Right side rail of a robot's roller deck; 200 a year. x runs forward from the deck's middle, y outward from its centre line, z up from the tray flange beneath (y = 236 to 257).

- Inner face at y = 210. Seven 50 mm rollers end here, at z = 50 and 108 mm pitch, with 11 mm hexagon shafts, sprung on the six idlers.
- The middle shaft turns against a separate plate on two M4 screws, 62 mm apart: 4 N m.
- A crate may load one shaft end with 180 N.
- M5 screws from below: x = ±100, ±300, y = 246.
- Gap plates: 2.9 mm screws at z = 47, 10 mm either side of each gap's middle.
- On top: 22 mm fittings at x = ±307, y = 239; sensors at x = 0, ±260, M4 at -20 and -2 from there, y = 249, leads at +17, y = 239.5.
- Leads from below: x = -162, -80, 45, 162, 235, y = 224.
- Cover inside y = 258.5: M4 at x = 0, ±325, z = 9, 75; ends chamfered from x = 338 to x = 370.5, y = 241, where the cover turns in.

The rail must hold rollers on one face and hide leads, nuts and buttons behind it. A lipped channel that opens outward does both: its inside can be reached from the side until the cover goes on.

It is 2 mm DC01 steel, laser-cut and bent, 86 mm high and 48.5 mm deep. The top stands 11 mm above the rollers and guides the crate. The 20 mm lips carry clinch nuts for the cover.

Idler shafts snap into 11.2 mm hexagon holes, without screws. Each rests on a flat 11 / √3 = 6.4 mm wide, so even 180 N on one is only 180 / (6.4 x 2) = 14 MPa. The motor's shaft passes a round 13.2 mm hole instead, and its plate puts 4 N m / 62 mm = 65 N on each screw. The plate carries that shaft's 180 N too, so one screw takes up to 65 + 180 / 2 = 155 N, which is little for an M4.

The M4 nut holes and the lead holes lie close to bends, so they are drilled after bending. At both ends the flanges are cut back to follow the cover's chamfers.

CAD program (FreeCAD, mm):

```python
"""Near rail. Here z = 0 is the floor, 356 mm below the top of the tray flange, and outward is -y."""

import math

import FreeCAD as App
import Part
from FreeCAD import Vector

BOTH = (-1, 1)  # right and left, or rear and front
UP = Vector(0, 0, 1)
CLEAR = {3: 3.4, 4: 4.5, 5: 5.5, 6: 6.6, 8: 9}  # clearance holes, ISO 273 medium
CLINCH = {3: 4.2, 4: 5.4, 5: 6.4, 6: 8.7}
THIN = 1.5
SHEET = 2
PANEL_HOLE = 22.3  # buttons and lamps, IEC 60947-5-1
DECK_Z = 322
TRAY_H = 34
RAIL_Z, RAIL_TOP, RAIL_IN, RAIL_OUT, RAIL_LIP = DECK_Z + TRAY_H, 442, 210, 260, 20
FITTING_Y = 239  # of the buttons, lamps and socket on the rails
DECK_HALF = 372
COVER_FLAT = 338
COVER_END_Y = 242
COVER_SCREWS = [(x, z) for x in (-325, 0, 325) for z in (365, 431)]
RAIL_SCREW_X, RAIL_SCREW_Y = (-300, -100, 100, 300), 246
RAIL_GROMMETS, RAIL_GROMMET_Y, RAIL_GROMMET = {-1: (-162, -80, 45, 162, 235), 1: (-235, -162, 235)}, 224, 16
ROLLER_PITCH = 108
ROLLER_Z = 406
ROLLER_X = [k * ROLLER_PITCH for k in range(-3, 4)]
IDLER_X = [x for x in ROLLER_X if x]
GAP_X = [x + ROLLER_PITCH / 2 for x in ROLLER_X[:-1]]
HEX = 11
HEX_PLAY = 0.2
TORQUE_HOLES = 62
FINGER_SCREW = (10, 403)
STOP_X = 307
BEAM_X = (-260, 0, 260)
EYE_BRACKET_Y = 231
BRACKET_SCREW_X, BRACKET_SCREW_Y = {-1: (-20, -2), 1: (-12, 12)}, 249
PHOTO_EYE = (34, 12, 19)
PLUG_X = 17


def bar(half, ya, yb, za, zb, radius=0):
    """A bar along x, from -half to half, with its long edges rounded."""
    box = Part.makeBox(2 * half, abs(yb - ya), zb - za, Vector(-half, min(ya, yb), za))
    if radius:
        box = box.makeFillet(radius, [e for e in box.Edges if e.BoundBox.XLength > half])
    return box


def prism(points, way):
    """A closed outline, extruded."""
    return Part.Face(Part.makePolygon(points + points[:1])).extrude(way)


def hole(point, d, way=UP):
    """A cutter through the sheet at a point on its face."""
    return Part.makeCylinder(d / 2, 4 * SHEET, Vector(*point) - way * (2 * SHEET), way)


LIP_Y = RAIL_OUT - THIN
FINGER_SCREWS = [(x + side * FINGER_SCREW[0], FINGER_SCREW[1]) for x in GAP_X for side in BOTH]


def bracket_screws(sy):
    return [(x + dx, sy * BRACKET_SCREW_Y) for x in BEAM_X for dx in BRACKET_SCREW_X[sy]]


def rail_channel(sy, half):
    """A lipped channel that opens outward, with the holes that both rails have."""
    way = Vector(0, sy, 0)
    rail = bar(half, sy * RAIL_IN, sy * LIP_Y, RAIL_Z, RAIL_TOP, 2 * SHEET)
    rail = rail.cut(bar(half + 1, sy * (RAIL_IN + SHEET), sy * (LIP_Y - SHEET), RAIL_Z + SHEET, RAIL_TOP - SHEET, SHEET))
    rail = rail.cut(bar(half + 1, sy * (LIP_Y - 2 * SHEET), sy * (LIP_Y + 1), RAIL_Z + RAIL_LIP, RAIL_TOP - RAIL_LIP))

    cutters = []
    r = (HEX + HEX_PLAY) / 2 / math.cos(math.radians(30))
    for x in IDLER_X:  # the idlers' sprung shafts snap into these
        corners = [
            Vector(x + r * math.cos(math.radians(a)), 0, ROLLER_Z + r * math.sin(math.radians(a)))
            for a in range(0, 360, 60)
        ]
        cutters.append(prism(corners, way * RAIL_OUT))
    cutters += [hole((x, sy * RAIL_IN, z), CLEAR[3], way) for x, z in FINGER_SCREWS]
    cutters += [hole((x, sy * LIP_Y, z), CLINCH[4], way) for x, z in COVER_SCREWS]
    cutters += [hole((x, sy * RAIL_SCREW_Y, RAIL_Z), CLINCH[5]) for x in RAIL_SCREW_X]
    cutters += [hole((x, sy * RAIL_GROMMET_Y, RAIL_Z), RAIL_GROMMET) for x in RAIL_GROMMETS[sy]]
    cutters += [hole((sx * STOP_X, sy * FITTING_Y, RAIL_TOP), PANEL_HOLE) for sx in BOTH]
    cutters += [hole((x, y, RAIL_TOP), CLINCH[4]) for x, y in bracket_screws(sy)]
    return rail.cut(cutters)


PLUG_Y = -EYE_BRACKET_Y - THIN - PHOTO_EYE[1] / 2 - 1

end, knee, flange = DECK_HALF - THIN - 0.3, COVER_END_Y - 1.3, LIP_Y - 2 * SHEET - 0.5
start = COVER_FLAT - 1
rail = rail_channel(-1, end)

cutters = []
for sx in BOTH:  # the flanges follow the cover's chamfers
    corner = [
        Vector(sx * x, -y, RAIL_Z)
        for x, y in ((start, RAIL_OUT), (start, flange), (start + 7, flange), (end, knee), (end + 1, knee), (end + 1, RAIL_OUT))
    ]
    cutters.append(prism(corner, UP * (RAIL_TOP - RAIL_Z)))

# the motor roller's shaft and its torque plate
cutters.append(hole((0, -RAIL_IN, ROLLER_Z), 2 * 6.6, Vector(0, 1, 0)))
cutters += [hole((sx * TORQUE_HOLES / 2, -RAIL_IN, ROLLER_Z), CLEAR[4], Vector(0, 1, 0)) for sx in BOTH]

cutters += [hole((x + PLUG_X, PLUG_Y, RAIL_TOP), RAIL_GROMMET) for x in BEAM_X]

result = rail.cut(cutters).removeSplitter()
Part.show(result)
```
